An optical encoder's glass disc must ride on the end of a motor shaft, true and at a known angle. Measure from the shaft's end, at 0, with lengths toward the motor.

- Shaft: 4.99 mm across to 7 mm. From 7 to 9 mm it is 5.9 mm across, with two flats 5.2 mm apart. An M2.5 thread in its end is 5.5 mm deep.
- Disc: 7 mm bore, 19 mm outside, 1 mm thick. The face toward the motor belongs at 0.9 mm, 0.3 mm clear of a detector.
- A shim 3 x 4.9 mm, nominally 0.2 mm thick, can lie on the shaft's end to set this gap.
- From 2.2 to 5 mm the hub passes through holes of 11 mm and more.
- A circuit board stands 6 mm beyond the shaft's end.
- Whenever it is refitted, the angle must come within 1° either side of nominal. Half a turn out does no harm, as the motor has 8 poles.
- Up to 4,000 rpm, about 75 °C.
- 5,000 a year.

The disc must run true, so its seat and the shaft's bore are turned in one clamping. Aluminium 6061 keeps the hub light and cuts cleanly.

A 5.00 mm bore guides the hub on about 6 mm of shaft. The end wall, 1.5 mm thick, rests on the shim and takes an M2.5 screw through a 2.9 mm hole. Changing the shim moves the disc and sets the gap.

The disc is glued against a flange 10 mm across and 1 mm thick. Its spigot is 6.96 mm in the 7 mm bore, which leaves room to centre the disc by its own track before the glue sets. In front of the flange the hub is 8 mm across and clears the 11 mm hole by 1.5 mm.

A slot across the front end, 5.22 mm wide and 1.8 mm deep, straddles the shaft's flats. With 0.048 mm of play the hub can already turn 1° either way. A 5.24 mm slot would have 0.04 mm at exact sizes, which leaves only 0.008 mm for the tolerances of slot and flats together. So the slot is held between 5.22 and 5.23 mm. The shaft's designer is asked to hold the flats between 5.185 and 5.20 mm apart, and the 5.9 mm diameter at 5.87 mm or more, as a smaller one shortens the flats and lets the hub turn further. The play is then 0.02 to 0.045 mm, and the turn about 0.95° at most. Without these limits on the shaft, the 1° isn't assured. The hub can also go on half a turn round, which is allowed.

The part in build123d (millimetres):

```python
"""Disc hub. Z runs away from the motor, from z = 0 at the hub's front end, which lies 8.5 mm from the shaft's end toward the motor.

Names in _X are places along the motor's axis, on which the shaft's end is at 117.
"""

from build123d import *

SLIP = 0.02
EDGE = 0.3
CLEAR = {2: 2.4, 2.2: 2.6, 2.5: 2.9, 3: 3.4, 4: 4.3}
ENCODER_X = 107.5
ENCODER_HOUSING_L = 6.5
ENCODER_SHAFT_D = 5
SHAFT_END_X = 117
HUB_SCREW = 2.5
DISC = (7, 19, 1)
DETECTOR_H = 1
DISC_GAP = 0.3
FLATS_AF = 5.2
FLATS_X = 108
FLATS_L = 2
FLATS_PLAY = 0.02  # the least: the slot is held to 5.22 to 5.23, and the shaft's flats to 5.185 to 5.20
DISC_SHIM = (3, 4.9, 0.2)  # chosen by thickness, to set the gap
DISC_HUB_D, DISC_HUB_X, DISC_HUB_L, DISC_SEAT_D, DISC_SEAT_T = 8, 108.5, 10.2, 10, 1
DETECTOR_BOARD = (11.4, 29, 0.8)
DETECTOR_X = ENCODER_X + ENCODER_HOUSING_L
DISC_X = DETECTOR_X + DETECTOR_BOARD[2] + DETECTOR_H + DISC_GAP


def corners(outline):
    """A turned outline as (radius, z), with its chamfers drawn out. It is closed, so the first and the last point can take one too."""
    plain, points = [Vector(p[0] / 2, p[1]) for p in outline], []
    for k, (p, here) in enumerate(zip(outline, plain)):
        points += [here + (other - here).normalized() * p[2] for other in (plain[k - 1], plain[(k + 1) % len(plain)])] if len(p) > 2 else [here]
    return [(p.X, p.Y) for p in points]


def half_section(outline):
    with BuildSketch(Plane.XZ) as section:
        Polygon(*corners(outline), align=None)
    return section.sketch


DISC_Z, DISC_HUB_BORE_L = DISC_X - DISC_HUB_X, SHAFT_END_X + DISC_SHIM[2] - DISC_HUB_X
HUB_SLOT_W, HUB_SLOT_L = FLATS_AF + FLATS_PLAY, FLATS_X + FLATS_L + EDGE - DISC_HUB_X
DISC_HUB_FRONT = [(DISC_HUB_D, 0, EDGE), (DISC_HUB_D, DISC_Z - DISC_SEAT_T), (DISC_SEAT_D, DISC_Z - DISC_SEAT_T)]
DISC_HUB_REAR = [(DISC_SEAT_D, DISC_Z), (DISC[0] - 2 * SLIP, DISC_Z), (DISC[0] - 2 * SLIP, DISC_HUB_L, EDGE)]
DISC_HUB_BORE = [(CLEAR[HUB_SCREW], DISC_HUB_BORE_L), (ENCODER_SHAFT_D, DISC_HUB_BORE_L), (ENCODER_SHAFT_D, 0, EDGE)]

with BuildPart() as hub:
    revolve(half_section([*DISC_HUB_FRONT, *DISC_HUB_REAR, (CLEAR[HUB_SCREW], DISC_HUB_L), *DISC_HUB_BORE]), Axis.Z)
    Box(DISC_SEAT_D, HUB_SLOT_W, 2 * HUB_SLOT_L, mode=Mode.SUBTRACT)  # takes the shaft's flats

result = hub.part
```
